In a prosthetic hand the powered thumb stands on a carrier that the wearer swivels by hand. 350 are needed a year.

Datum: the swivel axis x, from the wrist face; y points outward.
- Wrist end: a fixed foot ends at x = 10, with a 9.3 mm bore. A friction washer with a 7.2 mm square hole lies at x = 5.1 to 7 and must turn with the carrier. An M4 screw clamps both with 294 N into a domed nut, 7 mm across flats.
- The swivel ends after 95°, in a track in the foot between radii 7.7 and 11.3, 3.3 mm deep and 145° long.
- Far end: a 4 mm pin, 18 mm long, turns in a block that begins at x = 62.
- Thumb knuckle: a 2.5 mm spindle across (45, 14). A fixed gear 4 mm wide is keyed by 2 mm pins at (49.7, 13.5) and (48.6, 10.6).
- The thumb swings 60°, 14 mm wide, its hood at up to 23.3 mm from the spindle. Its gear bracket swings between the carrier's cheeks, 8.4 mm wide there, and stops on the carrier at both ends, when shut with a flange 14 mm wide.
- A 0.6 mm steel guard, 13.2 mm wide inside, straddles the knuckle. A 1.6 mm tapping screw holds it on each side, at (49.5, -4).
- Load: 19.6 N at the thumb's pad, x = 120. Two 0.6 mm leads pass to the palm.

The pad lies far beyond the upper bearing, so 19.6 N there becomes nearly 40 N on the pivot pin. I give that pin 7.4 mm of seat in a solid post, and make the carrier one piece from foot to post.

A pocket 15 mm wide begins at x = 19 and lets the hood swing. The nut sits 2 mm deep in a hexagon in its floor, so it cannot turn when the screw is set from the wrist. A 9 mm stub turns in the foot, and its end is a 7 mm square that takes the washer along. With washer, screw and nut all turning together, swivelling cannot loosen them. A lug 50° wide runs in the foot's 145° track and leaves the 95°.

Slots 1.1 mm wide in both cheeks hold the leads' slack, and ducts take them out at the back.

Such inner shapes suit sintering in PA12. It is not accurate enough for pins, so their four seats are drilled and reamed in a jig.

The model, in CadQuery:

```python
"""Thumb carrier."""

import math
import cadquery as cq

OPEN_ANGLE, TRAVEL = 20, 90  # a finger's knuckle; the thumb's shuts at the same angle
SHUT_ANGLE = OPEN_ANGLE + TRAVEL
THUMB_X = 45
THUMB_OUT = 14
THUMB_SEAT = 107
THUMB_TRAVEL = 60
LEAD_IN = 0.25
PRINT_PLAY = 0.15  # more room in sintered nylon than in moulded
WHEEL_WIDTH = 4
SPINDLE_D = 2.5
WHEEL_PIN_D = 2
WHEEL_PINS = [(-1.85, -4.3), (-4.3, -2.4)]  # bonded in the wheel, they key it: the first in a finger's base, both in the thumb's carrier
LOWER_LIMB = -6.4
FLANGE_LOW = 3.6
BASE_FACE = -7
CHEEK_R, CHEEK_IN, BASE_FLOOR, WHEEL_SLOT_END = 3.4, 4.35, -16.4, -10.5
FRONT_WALL = [(6, -5.7), (1, -4.3), (-0.8, -2.85), (-2.2, -2.35), (-4.3, -2.35), (-7, -4.8)]  # its inner face
THUMB_WALL = [*FRONT_WALL[:3], (-2.3, -1.9), (-3.6, -0.3), (-8, -0.7)]  # the same in the thumb's carrier
STOP_RIB, LAND_FROM, LAND_EDGE = 2.3, 2.3, 1.2  # open, the bracket's lower limb lands on two ribs; shut, its flange and the tube's lip on a land
POCKET_Z = 5.8
POCKET_WIDTH = 1
STOP_RADII = (8, 11)
STOP_HEIGHT = 3
STOP_ANGLE = 50
PIVOT_D, PIVOT_FROM = 4, 54
STUB_D = 9
STUB_SQUARE = 7
STUB_FROM = 5.4
STUB_HOLE = 4.4
WASHER_SEAT = 7
PIVOT_NUT = (7, 3.2, 2)
CARRIER_FROM, CARRIER_TO, CARRIER_NECK_R, CARRIER_FLOOR, POCKET_HALF, HEAD_HALF, HEAD_CORNER = 10, 61.4, 11.3, 19, 7.5, 6.6, 2.4
CARRIER_ROWS = [(15, -10.6, 13.6, -11, 11, 3, 0), (26, -10.2, 15.8, -10.6, 10.6, 3.6, 0), (37, -9.8, 18.5, -10, 10, 4.2, 0), (42.5, -9.6, 18.5, -9.6, 9.6, 4.2, 0)]
POST_R, POCKET_BACK = 9.4, -6.5
LOOP_X = (28, 41.8)
LOOP_FLOOR = -2.5
DUCT_D, DUCT_X, DUCT_END = 1.8, 32.4, (-11, 1)  # from there to the carrier's back: y, z
GUARD_SCREW = (-18.5, 1)


def polar(r, angle):
    return (r * math.cos(math.radians(angle)), r * math.sin(math.radians(angle)))


def turned(point, angle):
    c, s = polar(1, angle)
    return (point[0] * c - point[1] * s, point[0] * s + point[1] * c)


def outline(corners):
    """A face through corners (x, y), or (x, y, radius) where they are rounded."""
    face = cq.Sketch().polygon([c[:2] for c in (*corners, corners[0])])
    for x, y, radius in (c for c in corners if len(c) > 2):
        face = face.vertices(cq.selectors.NearestToPointSelector((x, y, 0))).fillet(radius).reset()
    return face


def prism(face, axis, low, high):
    """The face drawn along an axis from low to high. Its own axes are y, z along "X"; x, y along "Z"."""
    plane = {"X": "YZ", "Z": "XY"}[axis]
    return cq.Workplane(plane).workplane(offset=low).placeSketch(face).extrude(high - low)


def rod(d, start, end):
    way = cq.Vector(*end) - cq.Vector(*start)
    return cq.Workplane(obj=cq.Solid.makeCylinder(d / 2, way.Length, cq.Vector(*start), way))


def block(x, y, z):
    return cq.Workplane("XY", origin=(x[0], y[0], z[0])).box(x[1] - x[0], y[1] - y[0], z[1] - z[0], centered=False)


def mouth(d, x, y, z):
    """The lead-in of a hole along z, on the face at that height."""
    return cq.Workplane(obj=cq.Solid.makeCone(d / 2, d / 2 + LEAD_IN + 0.5, LEAD_IN + 0.5, cq.Vector(x, y, z - LEAD_IN), cq.Vector(0, 0, 1)))


def section(x, y0, y1, z0, z1, power, mid):
    """The outline across x: y0 to y1 wide at height mid, z0 to z1 high; power is its fullness."""
    y, half, edges = (y0 + y1) / 2, (y1 - y0) / 2, []
    for high in (z1 - mid, z0 - mid):
        turns = [k * math.pi / 400 for k in range(401)]
        rise = [abs(math.sin(t)) ** (2 / power) if 0 < k < 400 else 0 for k, t in enumerate(turns)]
        fine = [cq.Vector(x, y + half * math.copysign(abs(math.cos(t)) ** (2 / power), math.cos(t)), mid + high * r) for t, r in zip(turns, rise)]
        run = [0]
        for a, b in zip(fine, fine[1:]):
            run.append(run[-1] + (b - a).Length)
        points = [fine[0]]
        for k in range(1, 12):
            s = run[-1] * k / 12
            i = sum(r <= s for r in run) - 1
            points.append(fine[i] + (fine[i + 1] - fine[i]) * ((s - run[i]) / (run[i + 1] - run[i])))
        points.append(fine[-1])
        ways = [cq.Vector(0, 0, way * high).normalized() * (run[-1] / 12) for way in (1, -1)]
        edges.append(cq.Edge.makeSpline(points, tangents=ways, parameters=list(range(13)), scale=False))
    return cq.Wire.assembleEdges(edges)


def even(rows, count):
    """Rows at even steps, on curves that pass through the given ones and never overshoot them."""
    steps = [math.hypot(b[0] - a[0], max(abs(v - u) for u, v in zip(a[1:5], b[1:5]))) for a, b in zip(rows, rows[1:])]
    rates = [[(v - u) / h for u, v in zip(a, b)] for a, b, h in zip(rows, rows[1:], steps)]
    slopes = [rates[0], *([2 * p * q / (p + q) if p * q > 0 else 0 for p, q in zip(a, b)] for a, b in zip(rates, rates[1:])), rates[-1]]
    out = []
    for i in range(count):
        s, k = i * sum(steps) / (count - 1), 0
        while k < len(steps) - 1 and s > steps[k]:
            s, k = s - steps[k], k + 1
        t, h = s / steps[k], steps[k]
        out.append([(1 + 2 * t) * (1 - t) ** 2 * a + t * (1 - t) ** 2 * h * p + t * t * (3 - 2 * t) * b + t * t * (t - 1) * h * q
                    for a, b, p, q in zip(rows[k], rows[k + 1], slopes[k], slopes[k + 1])])
    return out


def body(rows, count):
    """A smooth solid along x through rows (x, y0, y1, z0, z1, power, mid)."""
    return cq.Workplane(obj=cq.Solid.makeLoft([section(*r) for r in even(rows, count)]))


def cheek_line(knuckle, x=None, y=None, r=CHEEK_R):
    """A point of the base on the line y = r of the digit, at that knuckle angle."""
    ny, nx = polar(1, knuckle)
    return ((r - ny * y) / nx, y) if x is None else (x, (r - nx * x) / ny)


def base_side(open_angle, foot, r=CHEEK_R):
    """The cheek: clear of the hood when the digit is open, round the spindle, and the land on which the digit stops when it is shut."""
    middle = (open_angle + SHUT_ANGLE) / 2
    nose = polar(r / math.cos(math.radians(SHUT_ANGLE - middle)), 90 - middle)
    land = [(*cheek_line(SHUT_ANGLE, y=BASE_FACE, r=FLANGE_LOW), LAND_EDGE), turned((LAND_FROM, FLANGE_LOW), -SHUT_ANGLE), turned((0.5, r), -SHUT_ANGLE)]
    return outline([(foot, BASE_FACE), *land, (*nose, r), cheek_line(open_angle, x=foot, r=r)])


def stop_rib(open_angle):
    """Seen along the spindle: what lies under the bracket's lower limb when the digit is open."""
    near, far = WHEEL_SLOT_END - 0.3, BASE_FLOOR - 1.5
    return outline([(near + 0.1, BASE_FACE + 1), cheek_line(open_angle, x=near, r=LOWER_LIMB), cheek_line(open_angle, x=far, r=LOWER_LIMB), (far, BASE_FACE + 1)])


def gear_room(back, wall, play):
    """Between the cheeks: the room in which bracket and worm swing, and the wheel's slot."""
    side = outline([*((x, y - play) for x, y in wall), (BASE_FLOOR - play, wall[-1][1] - play), (BASE_FLOOR - play - 0.2, back), (wall[0][0], back)])
    half, slot = CHEEK_IN + play, WHEEL_WIDTH / 2 + 0.1 + play
    return prism(side, "Z", -half, half).union(block((WHEEL_SLOT_END, 6), (BASE_FACE - 0.5, back), (-slot, slot)))


def seated(part):
    """Puts in the carrier what is drawn about the spindle: cheeks, gear room, ribs and cross holes."""
    return part.rotate((0, 0, 0), (0, 0, 1), THUMB_SEAT).translate((THUMB_X, THUMB_OUT, 0))


BASE_HOLES = [(0, 0, SPINDLE_D), (*WHEEL_PINS[0], WHEEL_PIN_D)]  # drilled and reamed after sintering
THUMB_OPEN = SHUT_ANGLE - THUMB_TRAVEL
CARRIER_HOLES = [*BASE_HOLES, (*WHEEL_PINS[1], WHEEL_PIN_D)]

axis = lambda x: (x, 0, 0)
across = outline([(BASE_FACE, -HEAD_HALF, HEAD_CORNER), (40, -HEAD_HALF), (40, HEAD_HALF), (BASE_FACE, HEAD_HALF, HEAD_CORNER)])
cheek = CHEEK_R - PRINT_PLAY
swing = seated(prism(outline([cheek_line(THUMB_OPEN, x=-30, r=cheek), cheek_line(THUMB_OPEN, x=8, r=cheek), (30, 0), (30, 45), (-30, 45)]), "Z", -POCKET_HALF, POCKET_HALF))

head = (
    seated(prism(base_side(THUMB_OPEN, -26, cheek), "Z", -8, 8).intersect(prism(across, "X", -26, 6)))
    .union(block((50, CARRIER_TO), (-POST_R, 3.5), (-HEAD_HALF, HEAD_HALF)))
    .intersect(prism(outline([(-POST_R, -HEAD_HALF, 5), (30, -HEAD_HALF), (30, HEAD_HALF), (-POST_R, HEAD_HALF, 5)]), "X", 38, CARRIER_TO))
)

stub = (
    cq.Workplane("YZ", origin=axis(STUB_FROM))
    .circle(STUB_D / 2)
    .extrude(CARRIER_FROM - STUB_FROM)
    .faces("<X")
    .edges()
    .chamfer(0.4)
    .cut(cq.Workplane("YZ", origin=axis(WASHER_SEAT + 0.5)).circle(STUB_D).rect(STUB_SQUARE, STUB_SQUARE).extrude(-WASHER_SEAT))
)

inner, outer = STOP_RADII
stop = (
    cq.Workplane("YZ", origin=axis(CARRIER_FROM - STOP_HEIGHT))
    .moveTo(*polar(inner, -STOP_ANGLE / 2))
    .threePointArc((inner, 0), polar(inner, STOP_ANGLE / 2))
    .lineTo(*polar(outer, STOP_ANGLE / 2))
    .threePointArc((outer, 0), polar(outer, -STOP_ANGLE / 2))
    .close()
    .extrude(STOP_HEIGHT)
)

carrier = (
    body(CARRIER_ROWS, count=8)
    .union(rod(2 * CARRIER_NECK_R, axis(CARRIER_FROM), axis(CARRIER_ROWS[0][0])))
    .cut(prism(outline([(38, 19.5), (43, 14), (43, 19.5)]), "Z", -12, 12))
    .union(head)
    .union(stop)
    .cut(swing.intersect(prism(outline([(CARRIER_FLOOR, POCKET_BACK, 2), (60, POCKET_BACK), (60, 30), (CARRIER_FLOOR, 30)]), "Z", -10, 10)))
    .cut(seated(gear_room(10, THUMB_WALL, PRINT_PLAY)))
    .cut(seated(rod(2 * (PRINT_PLAY - BASE_FLOOR), (0, 0, -CHEEK_IN - PRINT_PLAY), (0, 0, CHEEK_IN + PRINT_PLAY)).intersect(block((-20, 20), (4, 20), (-8, 8)))))
)
for side in (1, -1):
    carrier = carrier.union(seated(prism(stop_rib(THUMB_OPEN), "Z", *sorted((side * STOP_RIB, side * (CHEEK_IN + 0.6))))))
    z, half = side * POCKET_Z, (POCKET_WIDTH + 0.1) / 2
    carrier = carrier.cut(prism(outline([(LOOP_X[0], LOOP_FLOOR), (LOOP_X[1], LOOP_FLOOR, 4), (LOOP_X[1], 20), (LOOP_X[0], 20)]), "Z", z - half, z + half))
    carrier = carrier.cut(rod(DUCT_D, (DUCT_X, LOOP_FLOOR + 1, z), (DUCT_X, DUCT_END[0], side * DUCT_END[1])))
for x, y, d in (*CARRIER_HOLES, (*GUARD_SCREW, 1.25)):
    carrier = carrier.cut(seated(rod(d, (x, y, -8), (x, y, 8))))
carrier = (
    carrier.cut(seated(mouth(SPINDLE_D, 0, 0, HEAD_HALF)))
    .union(stub)
    .cut(rod(STUB_HOLE, axis(STUB_FROM), axis(CARRIER_FLOOR)))
    .cut(cq.Workplane("YZ", origin=axis(CARRIER_FLOOR)).polygon(6, (PIVOT_NUT[0] + 0.2) / math.cos(math.pi / 6)).extrude(-PIVOT_NUT[2]))
    .cut(rod(PIVOT_D, axis(PIVOT_FROM), axis(CARRIER_TO)))
)

result = carrier
```
